- Closes a feed gearbox on a milling head and carries the shaft of its three-position selector.
- Datum: the selector's axis on the box's face; x right, y up, z outward, mm.
- Box: opening from x -35 to 28 and y -28 to 31; the face around it ends at x ±37, y ±40.
- Selector shaft: 9.94 across. Its inner disc, 29 across, turns just behind the face and has a 3.1 wide half-circle slot of 11 radius, open toward the cover, for limiting the turn to 180 degrees. With the knob's ball at 180 degrees, on the left, the slot runs over the top from 0 to 180 degrees.
- Selector knob: underside at z 10.1. It carries a sprung 4.5 ball at 20 radius, 18 to 31 N, which must click in at 0, 90 and 180 degrees.
- Turned by hand; grease inside, chips outside.
- 2,500 a year, one per machine.

The cover is a lid, a bearing and a detent plate in one. I mill it from 6061-T6 plate; the loads are a hand's and no casting tool is needed.

The lid is 72 x 78 and 6 mm thick. A round boss, 54 mm across, brings the middle to 10 mm. That gives the shaft a 10 mm long bearing and puts the detent face 0.1 mm under the knob.

Three 3.5 mm holes at 20 mm radius form the detents. The 4.5 mm ball sinks about 0.8 mm into each, enough to feel and to hold. A 3 mm hole at 11 mm radius takes a pressed pin that reaches into the disc's slot and stops the turn at both ends.

Four M4 screws sit at x ±31, y ±34, above and below the opening. On the left the lid overlaps the opening by only 1 mm. That keeps grease in and chips out, but it isn't an oil seal.

The part in build123d (millimetres):

```python
"""Feed cover."""

from math import acos, cos, radians, sin, tan
from build123d import *

X, Y, Z, ORIGIN = Vector(1, 0, 0), Vector(0, 1, 0), Vector(0, 0, 1), (0, 0, 0)
ADD = Mode.ADD
CUT = Mode.SUBTRACT
BOTH = (-1, 1)


def polar(r, angle):
    return r * cos(radians(angle)), r * sin(radians(angle))


def corners(u, v, about=(0, 0)):
    return [(about[0] + i * u, about[1] + j * v) for i in BOTH for j in BOTH]


CLEAR = {3: 3.4, 4: 4.5, 5: 5.5, 6: 6.6, 8: 9, 10: 11, 12: 13, 16: 17.5}
CAP_HEAD = {3: (5.5, 2.5), 4: (7, 3), 5: (8.5, 4), 6: (10, 5), 8: (13, 6), 10: (16, 8), 12: (18, 10)}  # across, key
FEED_COVER_SCREWS = corners(31, 34)
SELECTOR_STOP_R = 11
SELECTOR_DETENT_R = 20
DETENT = {8: (16, 4.5, 3.5), 3: (7, 1.5, 1.2)}  # ball plungers by thread: length, ball, and the notch that it sits in


def plane(origin=ORIGIN, way=Z, across=None):
    """A plane that looks along way; its x lies along across, or else along x (along y if way is x)."""
    if across is None:
        across = Y if abs(way.X) > 0.99 else X - way * way.X
    return Plane(origin, across, way)


def at(origin=ORIGIN, way=Z, across=None):
    return plane(origin, way, across).location


def outline(points):
    """A sketch through corners (u, v) or (u, v, radius)."""
    spots, turns = [Vector(p[0], p[1]) for p in points], []
    for k, p in enumerate(points):
        here = spots[k]
        if len(p) < 3 or not p[2]:
            turns.append([here])
            continue
        back, on = (spots[k - 1] - here).normalized(), (spots[(k + 1) % len(spots)] - here).normalized()
        half = acos(back.dot(on)) / 2
        turns.append([here + back * (p[2] / tan(half)), here + (back + on).normalized() * (p[2] / sin(half) - p[2]), here + on * (p[2] / tan(half))])
    edges = []
    for turn, following in zip(turns, turns[1:] + turns[:1]):
        if len(turn) == 3:
            edges.append(Edge.make_three_point_arc(*turn))
        if (turn[-1] - following[0]).length > 1e-6:
            edges.append(Edge.make_line(turn[-1], following[0]))
    return Face(Wire(edges))


def oblong(us, vs, r=0):
    return [(us[0], vs[0], r), (us[1], vs[0], r), (us[1], vs[1], r), (us[0], vs[1], r)]


def span(half, middle=0):
    return middle - half, middle + half


def across(axis, sketch, level):
    """The sketch set square to an axis; u and v are y, z across X; x, z across Y; x, y across Z."""
    face = outline(sketch) if isinstance(sketch, list) else sketch
    return Pos(axis * level) * ((Plane.YZ if axis == X else Plane.XZ if axis == Y else Plane.XY) * face)


def prism(axis, sketch, ends, mode=ADD):
    extrude(across(axis, sketch, min(ends)), abs(ends[1] - ends[0]), dir=axis, mode=mode)


def block(xs, ys, zs, r=0, axis=Z, mode=ADD):
    """A box whose edges along the axis have the radius r."""
    us, vs, ends = (ys, zs, xs) if axis == X else (xs, zs, ys) if axis == Y else (xs, ys, zs)
    prism(axis, oblong(us, vs, r), ends, mode)


def boss(places, way, d, length, mode=ADD):
    with Locations(*[at(p, way) for p in (places if isinstance(places, list) else [places])]):
        Cylinder(d / 2, length, align=(Align.CENTER, Align.CENTER, Align.MIN), mode=mode)


def bore(places, way, d, depth):
    boss(places, way, d, depth, CUT)


def screw_holes(places, way, size, depth, sunk=0):
    """Clearance holes, counterbored for a cap screw if sunk."""
    bore(places, way, CLEAR[size], depth)
    if sunk:
        bore(places, way, CAP_HEAD[size][0] + 1, sunk)


def on(axis, level, spots, about=(0, 0)):
    """A pattern of (u, v) as points on the plane across an axis."""
    flat = [(u + about[0], v + about[1]) for u, v in spots]
    return [(level, u, v) if axis == X else (u, level, v) if axis == Y else (u, v, level) for u, v in flat]


def turned(profile, origin=ORIGIN, way=Z, mode=ADD):
    """Revolves corners (r, z) or (r, z, radius)."""
    revolve(at(origin, way) * (Plane.XZ * outline(profile)), Axis(origin, way), mode=mode)


SELECTOR_NOTCHES = [(*polar(SELECTOR_DETENT_R, a), 10) for a in (0, 90, 180)]

with BuildPart() as p:
    block(span(36), span(39), (0, 6), 5)
    turned([(0, 6), (27, 6), (27, 10, 2), (0, 10)])
    bore(ORIGIN, Z, 10, 10)
    bore(SELECTOR_NOTCHES, -Z, DETENT[8][2], 4)
    bore((SELECTOR_STOP_R, 0, 0), Z, 3, 6)
    screw_holes(on(Z, 0, FEED_COVER_SCREWS), Z, 4, 6)

result = p.part
```
